- Closes the rear of a dispenser's hub and ties together what ends there. 300 a year.
- Datum: the wheel's axis (x, z), and the plane where hub tray and liners end.
- In front, M4 threads in that plane: tray at x = ±155, z = -70 and -96; liners at x = ±59, z = 194 and x = 195, z = 55.
- Behind, a plastic cover lies 2 mm from the plane and is screwed on from outside with M4, at four points 235 mm from the axis: above, below, left and right.
- The cover has a square window of 420 mm with corners of 80 mm radius, through which this part is seen.
- A carriage stops 1 mm in front of the plane. Where it works, it stays at least 16 mm in front.
- The turning wheel's nearest parts are screw heads, 71 mm in front of the plane and 310 mm from the axis.
- Loads: the cover's weight, a hand leaning on it.

With a carriage 1 mm in front and the cover 2 mm behind, only a flat sheet fits: no ribs and no folded edge. It is 2 mm aluminium 5052, which fills the gap exactly, cut by laser and powder-coated because it shows.

A disc of 510 mm takes in all eleven fixing points, with 20 mm of sheet outside the outermost. Tray and liners already have threads, so those seven holes are plain, 4.5 mm. The cover's four screws come from outside after the hub is closed, so the plate has clinch nuts for them. They stand 2 mm forward, near the edge.

Between tray and liners the sheet spans 264 mm. A hand that leans on its middle with 100 N, carried by a strip some 250 mm wide, bows it by 100 × 264³ / (48 × 70 000 × 167) = 3.3 mm, at 40 MPa. The sheet springs back, but it touches the carriage if that stands at its stop. Where the carriage works, 16 mm are enough.

The window's corners reach 130√2 + 80 = 264 mm from the axis, 9 mm past the disc. Four narrow crescents stay open there. The wheel's nearest parts turn 73 mm in front of the cover's inner face and 46 mm further out than the slit, so √(73² + 46²) = 86 mm away. A slit of 8 to 10 mm asks for 80 mm (ISO 13857), so they are out of a finger's reach, but dust can enter.

The part in CadQuery (millimetres):

```python
"""Rear plate.

The wheel's axis is the y axis, which points to the rear; tray and liners end at y = 580. Seen from the front, x points right and z up.
"""

import math
import cadquery as cq

BOTH = (-1, 1)


def polar(radius, degrees):
    return radius * math.cos(math.radians(degrees)), radius * math.sin(math.radians(degrees))


PLATE = 2
M4_CLEAR = 4.5
M4_CLINCH = 5.4  # self-clinching nut: shank
BASE_D = 590
GUARD_Y = 8
REAR_Y, REAR_R = BASE_D - GUARD_Y - PLATE, 255
REAR_TRAY_SCREWS = [(s * 155, z) for s in BOTH for z in (-70, -96)]
REAR_LINER_SCREWS = [(-59, 194), (59, 194), (195, 55)]
REAR_COVER_SCREWS = [polar(235, a) for a in range(0, 360, 90)]


result = (
    cq.Workplane("XZ", origin=(0, REAR_Y, 0))
    .circle(REAR_R)
    .pushPoints(REAR_TRAY_SCREWS + REAR_LINER_SCREWS)
    .circle(M4_CLEAR / 2)
    .pushPoints(REAR_COVER_SCREWS)
    .circle(M4_CLINCH / 2)
    .extrude(-PLATE)
)
```
